Design the hub that joins two folding blades to a drone motor. Datum: the rotor axis, z = 0 at the motor's top face, in mm.

- Motor: a 2 mm shaft stands 4 proud. Two M1.6 threads lie at y = ±4.4, 2.8 deep.
- Blades pivot freely about vertical axes at x = ±8.5. Their eyes are 8.4 across and 2.6 thick with a 4.2 bore, chamfered 0.3 at both ends. The trailing edges hang 6 below the middle of the eye and must stay above the motor's top face.
- A clamp bar, 7.4 wide, lies across at z = 8.5. It has 0.8 deep seats, 3.98 across, over the pivots, and a 1.7 mm screw through each.
- A fixed cap surrounds the hub with a 15.2 opening, up to z = 0.6.
- At 9,600 rpm each blade pulls outward with 93 N. Thrust is 2.6 N and torque 0.033 N m.
- The owner changes blades with a screwdriver.
- Quantity: 240,000 a year.

The blades' outward pull governs: 93 N on each pivot. I mould the pivots as 4 mm posts in one piece with the hub, in PA6-GF30. Each post runs 0.8 mm into the clamp bar, but its draft leaves it about 0.04 mm smaller than the seat there, so I count on the root alone. The shear is about 93 / 11.1 mm² = 8 MPa. The pull acts 1.4 mm above the pad, so bending adds 93 × 1.4 / 6.2 mm³ = 21 MPa at the root. Conditioned PA6-GF30 breaks at about 100 MPa, so the post holds. A 0.3 mm fillet eases the corner at the post's root.

Pads lift the eyes to z = 5.7, which keeps the trailing edges about 1 mm above the motor. From pad to clamp is 2.8 mm, so a 2.6 mm eye stays loose however hard the screws are tightened, because the clamp bears on the posts and a central pillar.

The base is a 14.2 mm disc, 3 mm thick, inside the cap's opening. A 2.1 mm hole centres it on the shaft, and two counterbored holes take the M1.6 screws beside the pillar. All holes run along the axis, so the mould opens straight.

The part in FreeCAD (millimetres):

```python
"""Prop hub."""

import math

import FreeCAD as App
import Part
from FreeCAD import Vector

DRAFT = 0.6
PILOT = 1.35

SHAFT = 2
HUB_SCREW = 4.4
HUB_D = 14.2
HUB_T = 3
HUB_PAD = 5.7
POST_D = 4
POST_TOP = 8.5
PIVOT = 8.5
POST_ROOT, SPIGOT = 0.3, 0.8  # each post has a fillet, and enters the clamp with a little play
CLAMP_W = 7.4


def centred(w, h, z):
    x, y = w / 2, h / 2
    return Part.makePolygon([Vector(-x, -y, z), Vector(x, -y, z), Vector(x, y, z), Vector(-x, y, z), Vector(-x, -y, z)])


def pad(w, h, z0, z1):
    """Extrudes the outline from z0 to z1; it narrows by the draft on the way."""
    d = abs(z1 - z0) * math.tan(math.radians(DRAFT))
    return Part.makeLoft([centred(w, h, z0), centred(w - 2 * d, h - 2 * d, z1)], True, True)


def rounds(places, d, z0, z1):
    """Bosses, d across at z0 and narrowing by the draft toward z1."""
    h = abs(z1 - z0)
    r = d / 2 - h * math.tan(math.radians(DRAFT))
    return [Part.makeCone(d / 2, r, h, Vector(x, y, z0), Vector(0, 0, z1 - z0)) for x, y in places]


def holes(places, d, z0, z1):
    return [Part.makeCylinder(d / 2, z1 - z0, Vector(x, y, z0)) for x, y in places]


O = [(0, 0)]


def make_prop_hub():
    ends, screws = [(PIVOT, 0), (-PIVOT, 0)], [(0, HUB_SCREW), (0, -HUB_SCREW)]
    hub = rounds(O, HUB_D, HUB_T, 0)[0]
    arm = pad(2 * PIVOT, 2.8, HUB_T, HUB_PAD)
    p = hub.multiFuse([arm] + rounds(ends, CLAMP_W - 0.6, HUB_T, HUB_PAD)).removeSplitter()

    posts = rounds(O, 4.8, HUB_T, POST_TOP) + rounds(ends, POST_D, HUB_PAD, POST_TOP + SPIGOT)
    p = p.multiFuse(posts).removeSplitter()
    roots = [
        e for e in p.Edges
        if isinstance(e.Curve, Part.Circle)
        and abs(e.Curve.Center.z - HUB_PAD) < 0.001
        and abs(e.Curve.Radius - POST_D / 2) < 0.01
    ]
    p = p.makeFillet(POST_ROOT, roots)

    cores = holes(ends, PILOT, HUB_T, POST_TOP + SPIGOT)
    cores += holes(O, SHAFT + 0.1, 0, POST_TOP)
    cores += holes(screws, 1.8, 0, HUB_T)
    cores += holes(screws, 3.4, 1.6, HUB_T)
    for core in cores:
        p = p.cut(core)
    return p.removeSplitter()


result = make_prop_hub()
Part.show(result)
```
